A battery that swings round a vertical axis needs a foot to slide on, so that its weight does not bend the servo's output. The battery and case weigh 0.56 kg, centred 69 mm from the axis. The foot runs at a radius of 55 mm on a flat printed PLA deck, at up to 360 degrees a second, dry and without grease. Above it is a post with a 12 mm square end face and an M3 thread in its middle. That face is 5.5 mm above the deck, and a 0.5 mm washer, 7 mm across, takes up the tolerance between post and foot. Lead holes in the deck begin at a radius of 62 mm. The robot is built ten times a year.

The load is 5.5 N × 69 / 55 = 7 N, and the sliding speed is about 0.35 m/s. Acetal slides on PLA without grease and turns cleanly from rod.

The glide is a plain disc, 12 mm across like the post. Its edge runs at a radius of 61 mm, just inside the lead holes. It is 5 mm thick, which with the washer fills the 5.5 mm gap.

A countersunk M3 screw holds it from below. The countersink opens to 8.7 mm, so the screw's head lies 1 mm below the running face and stays off the deck as the acetal wears. The lower edge has a 0.8 mm chamfer, which lets it ride over small ridges in the print. That leaves a running ring of about 25 mm², pressed with 7 / 25 = 0.3 MPa.

The part in OpenSCAD (millimetres):

```openscad
// Glide. Origin in the face that runs on the deck.

$fn = 96;

LEAD_IN = 0.8;
CLEAR_M3 = 3.4;  // ISO 273 medium
COUNTERSINK_D = 6.72;  // ISO 10642 M3
GLIDE_D = 12;
GLIDE_T = 5;
GLIDE_SINK = 1;

bore_r = CLEAR_M3 / 2;
sink_r = COUNTERSINK_D / 2 + GLIDE_SINK;

// Half section: radius along x, height along y
module glide_section() {
    polygon([
        [sink_r, 0],
        [GLIDE_D / 2 - LEAD_IN, 0],
        [GLIDE_D / 2, LEAD_IN],
        [GLIDE_D / 2, GLIDE_T],
        [bore_r, GLIDE_T],
        [bore_r, sink_r - bore_r],  // 90 degree countersink
    ]);
}

module glide() {
    rotate_extrude()
        glide_section();
}

glide();
```
